Needed: a folding propeller blade, turning clockwise seen from above, two to a rotor.

Take the pivot's centre as datum, 30 mm from the rotor axis. The tip is to run at 390 mm from that axis. The blade is made around a metal bush, 13 mm outside, 8 mm bore and 9.2 mm long, with a shallow waist round its middle. Washers bear on the bush's ends. The hub block's flat face, 26 mm wide, is 16 mm inboard of the pivot, and the blade must swing 94° either way past it. The motor's top lies 12.6 mm below the bush's middle.

In hover a blade lifts 32 N at 3,500 rpm; at peak, 62 N at 4,800 rpm, pulling about 3.4 kN on the bush. It works in pesticide spray and must stay stiff when wet. Carbon-filled plastics are not available. 1,600 a year.

A twisted blade at 1,600 a year justifies a mould. PBT-GF30 stays stiff when wet, which nylon does not, and it is moulded straight over the bush.

The root is 30 mm wide with a round end, which clears the hub block by 1 mm. It can swing the full 94°, but only just: there its straight side is 0.05 mm from the block's corner, so the root must not come out of the mould wider than 30 mm. It is 9 mm thick, just under the bush, so the washers grip metal and not plastic. Pockets from both faces leave a 4.5 mm web and 3.5 mm ribs, which avoids a thick lump that would sink. Across the bush 140 mm² remains: 3.4 kN gives 24 MPa.

Outside the root the blade is at most 5.5 mm thick. The chord is widest, 64 mm (62 mm seen from above), at 92 mm from the pivot, and pitch falls from 14° there to 5° at the tip. The thickest point lies 28% behind the leading edge, which keeps the mass forward against flutter. Edges are 0.9 mm or more so that they fill.

The part in CadQuery (millimetres):

```python
"""CW blade."""

from math import radians, tan
import cadquery as cq

PROP_D = 780
BLADE_X = 30
ROOT_R, ROOT_T, NECK_L, NECK_T = 15, 9, 22, 5.5
ROOT_RIB, ROOT_WEB, ROOT_POCKET_END = 3.5, 4.5, 20  # the root is cored from both faces, and its ribs run out into the neck
EYE_D, EYE_L, EYE_WAIST_D, EYE_WAIST_L = 13, 9.2, 12.2, 3  # a bush moulded into the root spreads the pull, and sets the stack's height
BLADE_ROWS = [(NECK_L, ROOT_R, -ROOT_R, NECK_T, NECK_T, 0), (32, 15, -16, NECK_T, 4.4, 5), (47, 17, -22, NECK_T, 2.4, 11), (67, 21, -33, NECK_T, 1.2, 14),
              (92, 23, -39, NECK_T, 0.9, 14), (122, 23, -38, 5.4, 0.9, 12), (162, 22, -34, 5.1, 0.9, 10), (207, 20, -29, 4.5, 0.9, 8), (252, 17, -24, 3.8, 0.9, 7),
              (297, 14, -20, 3, 0.9, 6), (330, 11, -17, 2.4, 0.9, 5.5), (350, 7, -15, 2, 0.9, 5), (PROP_D / 2 - BLADE_X, 1, -12, 1.6, 0.9, 5)]
AIRFOIL = [(0, 0), (0.07, 0.66), (0.17, 0.95), (0.28, 1), (0.5, 0.68), (0.75, 0.26), (1, 0)]  # share of the chord, share of the crown


def blade_section(row, hand):
    """A flat-bottomed airfoil with a land at both edges; hand 1 leads with +y."""
    x, lead, trail, thick, land, pitch = row

    def point(share, height):
        y = lead + (trail - lead) * share
        return hand * y, y * tan(radians(pitch)) + height

    upper = [point(share, land / 2 + (thick - land) * crown) for share, crown in AIRFOIL]
    return (
        cq.Workplane("YZ", origin=(x, 0, 0))
        .spline(upper)
        .lineTo(*point(1, -land / 2))
        .lineTo(*point(0, -land / 2))
        .close()
        .val()
    )


def root_plan(radius, end, z=0):
    return (
        cq.Workplane("XY", origin=(0, 0, z))
        .moveTo(0, radius)
        .lineTo(end, radius)
        .lineTo(end, -radius)
        .lineTo(0, -radius)
        .threePointArc((-radius, 0), (0, radius))
        .close()
    )


hand = -1

collar = EYE_D / 2 + ROOT_RIB
side = [(-ROOT_R, ROOT_T / 2), (collar, ROOT_T / 2), (NECK_L, NECK_T / 2)]
piece = (
    cq.Workplane("XZ")
    .polyline(side + [(x, -z) for x, z in reversed(side)])
    .close()
    .extrude(ROOT_R, both=True)
    .intersect(root_plan(ROOT_R, NECK_L).extrude(ROOT_T, both=True))
)

pocket = (
    root_plan(ROOT_R - ROOT_RIB, ROOT_POCKET_END, ROOT_WEB / 2)
    .extrude(ROOT_T)
    .edges("|Z and >X")
    .fillet(ROOT_RIB)
    .cut(cq.Workplane("XY").circle(collar).extrude(2 * ROOT_T))
)
piece = piece.cut(pocket).cut(pocket.mirror("XY"))

eye = cq.Workplane("XY", origin=(0, 0, EYE_WAIST_L / 2)).circle(EYE_D / 2).extrude((EYE_L - EYE_WAIST_L) / 2)
piece = (
    piece.cut(cq.Workplane("XY").circle(EYE_WAIST_D / 2).extrude(ROOT_T, both=True))
    .cut(eye)
    .cut(eye.mirror("XY"))
)

blade = cq.Solid.makeLoft([blade_section(row, hand) for row in BLADE_ROWS])

result = piece.union(cq.Workplane(obj=blade))
```
